Eight of these join the side walls of a robot's ABS covers to its rear posts, which makes 2,400 a year for both hands. Let the datum be the screw's axis at the front face of the 20 mm square post: an M4 screw comes through the post from behind and reaches 10 mm further, while the cover's inner wall runs past 25 mm to the side and closes in by 1.2 degrees toward the front, from an edge 0.5 mm ahead of the post's face. Staff who push a dead robot up a ramp by its covers may put 75 N on a single one.

The cover is ABS, so an ABS block can be bonded to it, and no screw shows outside. I saw it from bar, with one end cut to the wall's 1.2 degrees so that the glue line stays thin and even.

The block is 16 mm deep and 18 high. The cover ends 0.5 mm short of the post, so 15.5 mm of that depth is bonded: 279 mm², on which 75 N is only 0.27 MPa in shear. It reaches 24.9 mm from the screw's axis to the wall, leaving 0.1 for the glue, and 9 mm the other way, so that it bears on nearly the full width of the post. The wall pulls well to the side of the screw, though. Pushed forward, the block levers on its far edge and draws on the screw's insert with 75 x 33.9 / 9 = 283 N: 2.2 MPa in the ABS round an insert 5 mm across and 8 long, which it bears easily. Were the glue to take that whole lever, 1.9 N m, its edge would be pulled at 2.6 MPa, ten times the shear but still within what a sound bond on ABS holds.

A 5 mm hole runs right through for a threaded M4 insert, since the screw has to be undone for service. Above and below the hole the block is the same, so turned over it fits the other side: one piece serves both hands.

CAD program (CadQuery, mm):

```python
"""Shell block. Bonded inside a cover and screwed to a rear post. The origin is the screw's axis at the post's front face"""

import math
import cadquery as cq

WALL = 3  # formed ABS
DRAFT = 1.2  # degrees
SLOPE = math.tan(math.radians(DRAFT))
BOND = 0.1  # glue line
HALF = 183  # half the width at the parting
REAR_POST = (120, 155)
FIX_BLOCK = (16, 18)

reach = HALF - WALL - BOND - REAR_POST[1]
lug = (
    cq.Workplane("XY")
    .polyline([(0, -9), (0, reach), (-FIX_BLOCK[0], reach - FIX_BLOCK[0] * SLOPE), (-FIX_BLOCK[0], -9)])
    .close()
    .extrude(FIX_BLOCK[1] / 2, both=True)
    .cut(cq.Workplane("YZ").circle(5 / 2).extrude(-FIX_BLOCK[0]))
)

result = lug
```
